Eight 3 mm wires of a drone's cage come together at the centre of its foot. This part sits on top of them and keeps each one upright.

- Datum: the craft's axis and the upper face of a floor disc, 44 mm across.
- The wires lie on the disc, radially, at 45, 75, 105, 135, 225, 255, 285 and 315 degrees. They run on level to bends at radius 105 or 120 mm.
- At radius 10 mm each turns up on a 4.5 mm bend; its tip is at height 12.
- Four M3 screws come up through the disc at radius 17, at 60, 120, 240 and 300 degrees, and end at height 9. They take plain nuts, 5.5 mm across flats and 2.4 high, and are tightened to only 0.06 N m, with a threadlocker that is safe on plastics.
- A landing on the centre brings 130 N, shared by the wires.
- Nothing else is within 40 mm above the disc.
- A crew must be able to free one wire with hand tools.
- 100 a year; no nylon powder printing is available.

Eight blind holes that open into eight grooves would be slow to mill, but cost nothing extra in a print. The part is PETG, printed solid with its flat base down.

It is 44 mm across, like the disc, and 13 high. The base starts 0.5 mm above the disc, so the screws can draw it onto the wires. Each groove has a 45 degree vee roof, which centres the wire and prints without support. At 0.06 N m each screw pulls with about 100 N, so a groove presses on its wire with 50 N, spread along 7.5 mm. In a landing on the centre the disc pushes each wire up with 16 N, and the groove must keep the wire level: against up to 16 N x 98 mm = 1.6 N m, or some 210 N at the groove's inner end. That can dent the PETG, so the grooves must be looked at after such a landing, and a dented hub replaced.

A ramp leads each hook into its blind hole, 3.3 mm wide with 0.3 mm of room above the tip. An upright hook in a hole stops the wire from rolling over, which a groove alone would not.

The nuts drop into hexagonal pockets from above and rest 5.5 mm over the disc. Three blind cores, 12 mm across and open below, save nearly 5 g. They leave at least 1.9 mm of material beside the hook holes.

The part in CadQuery (millimetres):

```python
"""Foot hub. The hooks of the ribs, which are the cage's wires, stand in it, which keeps each rib upright. Its grooves have vee roofs, which centre the ribs and print without support.

The origin is on the hub's base, 0.5 mm above the disc. The heights in FOOT_HOOK, FOOT_RIB_Z, FOOT_HUB_TOP and FOOT_NUT_Z count from the disc's underside, 3 mm below its upper face.
"""

import cadquery as cq
from math import cos, radians, sin

ARM_ANGLES = (315, 225, 135, 45)  # front right, rear right, rear left, front left
SIDE_ANGLES = (285, 255, 105, 75)
RIB_ANGLES = ARM_ANGLES + SIDE_ANGLES
RIB_D = 3
TIGHT_BEND = 4.5
FOOT_HOOK = (10, 15)
HUB_H = 20
HUB_GAP = 0.5
GROOVE_W, GROOVE_FLARE, HOOK_ROOM = 3.3, 0.4, 0.3
FOOT_T = 3
FOOT_RIB_Z = FOOT_T + RIB_D / 2
FOOT_HUB_D, FOOT_HUB_TOP, FOOT_NUT_Z = 44, 16.5, 8.5
FOOT_SCREW_R = 17
FOOT_CORE_D, FOOT_CORE_PITCH, FOOT_CORE_H = 12, 13.5, 11


def polar(r, angle):
    a = radians(angle)
    return r * cos(a), r * sin(a)


FOOT_SCREWS = [polar(FOOT_SCREW_R, (main + side) / 2) for main, side in zip(ARM_ANGLES, SIDE_ANGLES)]


def hook_pocket(hook, rib_z):
    """The room for a hook that points up: a blind hole for its tip, and a ramp that leads it there."""
    r, tip, roof = hook[0], hook[1] + HOOK_ROOM, rib_z + RIB_D / 2
    ramp = (
        cq.Workplane("XZ")
        .polyline([(r, tip - HUB_H), (r + TIGHT_BEND, tip - HUB_H), (r + TIGHT_BEND, roof), (r, roof + TIGHT_BEND)])
        .close()
        .extrude(GROOVE_W / 2, both=True)
    )
    hole = cq.Workplane("XY", origin=(r, 0, tip - HUB_H)).circle(GROOVE_W / 2).extrude(HUB_H)
    return ramp.union(hole)


base, half = FOOT_T + HUB_GAP, GROOVE_W / 2
ridge = FOOT_RIB_Z - base + RIB_D / 2 / sin(radians(45))
pocket = hook_pocket(FOOT_HOOK, FOOT_RIB_Z).translate((0, 0, -base))
groove = (
    cq.Workplane("YZ", origin=(FOOT_HOOK[0] + TIGHT_BEND, 0, 0))
    .polyline([(0, 0), (half + GROOVE_FLARE, 0), (half, GROOVE_FLARE), (half, ridge - half), (0, ridge)])
    .mirrorY()
    .extrude(FOOT_HUB_D / 2)
)
nuts = (
    cq.Workplane("XY", origin=(0, 0, FOOT_NUT_Z - base))
    .pushPoints(FOOT_SCREWS)
    .polygon(6, 2 * 2.8 / cos(radians(30)))  # M3 nuts
    .extrude(FOOT_HUB_TOP)
)
screws = cq.Workplane("XY").pushPoints(FOOT_SCREWS).circle(1.7).extrude(FOOT_HUB_TOP)
cores = cq.Workplane("XY").rarray(FOOT_CORE_PITCH, 1, 3, 1).circle(FOOT_CORE_D / 2).extrude(FOOT_CORE_H)

hub = cq.Workplane("XY").circle(FOOT_HUB_D / 2).extrude(FOOT_HUB_TOP - base).faces(">Z").edges().chamfer(1)
for a in RIB_ANGLES:
    hub = hub.cut(groove.rotate((0, 0, 0), (0, 0, 1), a))
for a in RIB_ANGLES:
    hub = hub.cut(pocket.rotate((0, 0, 0), (0, 0, 1), a))
hub = hub.cut(nuts).cut(screws).cut(cores)

result = hub
```
